Two of these, 180 mm apart inside, join a 230 kg tying head to the end of a boom's outer link, and 12 are needed a year for outdoor work. From the 40 mm wrist pin as datum, a levelling cylinder's 35 mm pin lies 61 mm forward and 109 mm up, and the rear face of an upright flange, 250 mm square, lies 97 mm forward with its centre 190 mm down. Each pin is kept by a flag with an M8 bolt, 48 mm from the wrist pin, downward and 20° to the front, and 42 mm from the cylinder's pin, downward and 30° to the rear; the cylinder pulls with up to 52 kN and pushes with up to 69 kN, on a lever of up to 125 mm. Its eye, 46 mm wide, is held in the middle by two spacers of 55 mm diameter, one welded to the inside of each cheek round the pin.

The pins load the cheek in its own plane, which a flat plate carries well: 12 mm S355, laser cut.

The outline is drawn tight round its jobs: a 62 mm radius about the wrist pin, 40 mm about the cylinder's pin, and a straight front edge that meets the flange over 240 mm for the weld.

The push is the harder load. Each cheek takes 34.6 kN of it at the cylinder's pin, which bears on 35 × 12 mm at 82 MPa. The full push at the longest lever puts 4.33 kN m on the section through the wrist pin. That section is 159 mm wide less the 40 mm hole, and sees about 99 MPa, well under the steel's yield of 355 MPa.

The two pin holes are reamed in line after both cheeks are welded to the flange and the spacers to the cheeks, because the pins must pass through the pair. The reamer for the cylinder's pin goes through the spacers too. Their mouths have 0.5 mm chamfers. Both cheeks have the M8 threads, so one drawing serves left and right.

CAD program (OpenSCAD, mm):

```openscad
// Wrist cheek.

$fn = 96;
eps = 0.01;

LEAD_IN = 0.5;  // at both mouths of a pin's hole
BOOM_AT = [-1080, 2060];
BOOM_L = 1280;
BOOM_ANGLE = -35;
LINK_L = 500;
LINK_ANGLE = -20;
CHEEK_T = 12;
LINK_NOSE = polar(LINK_L, 180 - LINK_ANGLE);
WRIST_HORN = polar(125, 119);
FLANGE = [250, 20];
FLANGE_Z = 965;
KEEPER_REACH = [[40, 48], [35, 42]];  // pin diameter, reach
HEAD_X = -3540;
RING_R = [615, 805];
WRIST_PIN = 40;
LEVEL_RAM_PIN = 35;

WRIST_KEEPER = -110;
EYE_KEEPER = -60;
LINK_AT = polar(BOOM_L, 180 - BOOM_ANGLE, BOOM_AT);
WRIST_AT = LINK_AT + LINK_NOSE;
FLANGE_X = HEAD_X + RING_R[1] + FLANGE[1];  // front face of the upright flange

function polar(r, degrees, at = [0, 0]) = at + r * [cos(degrees), sin(degrees)];

module outline() {
    x = FLANGE_X + FLANGE[1] - WRIST_AT[0];
    z = FLANGE_Z - FLANGE[0] / 2 + 10 - WRIST_AT[1];

    // the leg down to the flange
    hull() {
        polygon([[x, z], [0, 0], [x, 0]]);
        translate([x + 30, z + 10]) circle(10);
        circle(62);
    }
    // the horn
    hull() {
        polygon([[x, 0], [0, 0], WRIST_HORN]);
        circle(62);
        translate(WRIST_HORN) circle(40);
    }
}

// A pin's hole through the plate, with a lead-in at both mouths.
module pin_hole(d) {
    r = d / 2;
    h = CHEEK_T / 2;
    rotate_extrude()
        polygon([
            [0, -h - eps],
            [r + LEAD_IN + eps, -h - eps],
            [r, -h + LEAD_IN],
            [r, h - LEAD_IN],
            [r + LEAD_IN + eps, h + eps],
            [0, h + eps]
        ]);
}

module wrist_cheek() {
    difference() {
        linear_extrude(CHEEK_T, center = true)
            difference() {
                outline();
                for (p = [polar(lookup(WRIST_PIN, KEEPER_REACH), WRIST_KEEPER),
                          polar(lookup(LEVEL_RAM_PIN, KEEPER_REACH), EYE_KEEPER, WRIST_HORN)])
                    translate(p) circle(d = 8);
            }
        pin_hole(WRIST_PIN);
        translate(WRIST_HORN) pin_hole(LEVEL_RAM_PIN);
    }
}

wrist_cheek();
```
